- Fixed core of a drone's outrunner motor: holds stator and bearings, and bolts to the arm's end.
- Datum: the arm's mounting face, z along the shaft.
- Mount: four M5 at x ±50, y ±35.
- Stator: bore 44.04 mm, from z 34 to 67; its windings reach down to z 30.
- Two bearings, 25 x 37 x 7, at z 10 to 17 and 60 to 67; a 25 mm shaft turns in them.
- Spinning magnet ring: 109 mm outside, from z 31 up. The spinning bell rests on the upper bearing's inner ring, at z 67.
- Peak torque 19 N·m; thrust 225 N along the shaft, either way.
- Rain and wash water run down inside the hollow shaft and must get out.
- 400,000 a year.

Stator and bearings must share one axis, so a single casting carries all three seats. A380 is die-cast near to shape and then turned; the stator's seat is cut first and held in a collet while the other end is done.

The tower is 44 mm across where the stator is bonded on, with a shoulder at z 34 to set its height. Bearing seats are bored to 36.98 mm for a press fit, which leaves a 3.5 mm wall under the stator. Between them the bore narrows to about 34 mm and forms both bearing shoulders.

Four arms, 6 mm thick, reach the screws at a radius of 61 mm, where 19 N·m is only 78 N per screw. Ribs stiffen them and end at z 22.6, clear of windings and magnets. Two 4 mm holes at z 3 drain the space below the lower bearing.

CAD program (CadQuery, mm):

```python
"""Motor base."""

from math import atan2, degrees, hypot
import cadquery as cq

MOTOR_FEET = [(x, y) for x in (-50, 50) for y in (-35, 35)]
STACK = 33
STATOR_BORE = 44
STATOR_Z = 34
TOWER_TOP, FOOT_T = STATOR_Z + STACK, 6
BEARING_D = 37
BEARING_W = 7
BEARING_SEAT = BEARING_D - 0.02  # N7
BEARINGS_Z = (10, TOWER_TOP - BEARING_W)
STOCK = 0.5
TOWER_WAIST = 38  # where the two core pins meet


def turned(profile):
    """A profile of (radius, z) corners, revolved about z."""
    return cq.Workplane("XZ").polyline(profile).close().revolve(360, (0, 0), (0, 1))


def base_casting():
    seat, bore = STATOR_BORE / 2, BEARING_D / 2
    part = turned([(0, -STOCK), (seat + 2.2, -STOCK), (seat + 1.6, STATOR_Z + STOCK), (seat + 0.9, STATOR_Z + STOCK),
                   (seat + 0.3, TOWER_TOP + STOCK), (0, TOWER_TOP + STOCK)])

    reach = hypot(*MOTOR_FEET[0])
    foot = (
        cq.Sketch()
        .polygon([(0, -7), (reach + 6, -6), (reach + 6, 6), (0, 7), (0, -7)])
        .vertices(">X")
        .fillet(5.5)
    )
    arm = cq.Workplane("XY", origin=(0, 0, -STOCK)).placeSketch(foot).extrude(FOOT_T + STOCK, taper=2)
    below_slope = (
        cq.Workplane("XZ", origin=(0, 0, -STOCK))
        .polyline([(0, 0), (reach - 8 + (FOOT_T + 1) / 0.55, 0), (0, FOOT_T + 1 + 0.55 * (reach - 8))])
        .close()
        .extrude(5, both=True)
    )
    rib = (
        cq.Workplane("XY", origin=(0, 0, -STOCK))
        .polyline([(0, -2.2), (reach - 7, -2.2), (reach - 7, 2.2), (0, 2.2)])
        .close()
        .extrude(26, taper=1.5)
        .intersect(below_slope)
    )
    for x, y in MOTOR_FEET:
        angle = degrees(atan2(y, x))
        part = part.union(arm.rotate((0, 0, 0), (0, 0, 1), angle))
        part = part.union(rib.rotate((0, 0, 0), (0, 0, 1), angle))

    low, high = BEARINGS_Z[0] + BEARING_W - STOCK, BEARINGS_Z[1] + STOCK
    return part.cut(
        turned([(0, -STOCK), (bore - 0.3, -STOCK), (bore - 0.8, low), (17.4, low), (16.9, TOWER_WAIST), (17.4, high),
                (bore - 0.6, high), (bore - 0.3, TOWER_TOP + STOCK), (0, TOWER_TOP + STOCK)])
    )


bore = BEARING_SEAT / 2
part = base_casting().intersect(
    turned([(0, 0), (80, 0), (80, STATOR_Z), (STATOR_BORE / 2, STATOR_Z), (STATOR_BORE / 2, TOWER_TOP - 0.6),
            (STATOR_BORE / 2 - 0.6, TOWER_TOP), (0, TOWER_TOP)])
)
for mouth, floor, way in ((0, BEARINGS_Z[0] + BEARING_W, 1), (TOWER_TOP, BEARINGS_Z[1], -1)):
    part = part.cut(
        turned([(0, mouth), (bore + 0.5, mouth), (bore, mouth + way * 0.5), (bore, floor), (0, floor)])
    )

foot_holes = cq.Workplane("XY").pushPoints(MOTOR_FEET).circle(5.5 / 2).extrude(FOOT_T + 1)
drain_holes = cq.Workplane("XZ", origin=(0, 0, 3)).circle(4 / 2).extrude(STATOR_BORE / 2 + 5, both=True)

result = part.cut(foot_holes).cut(drain_holes)
```
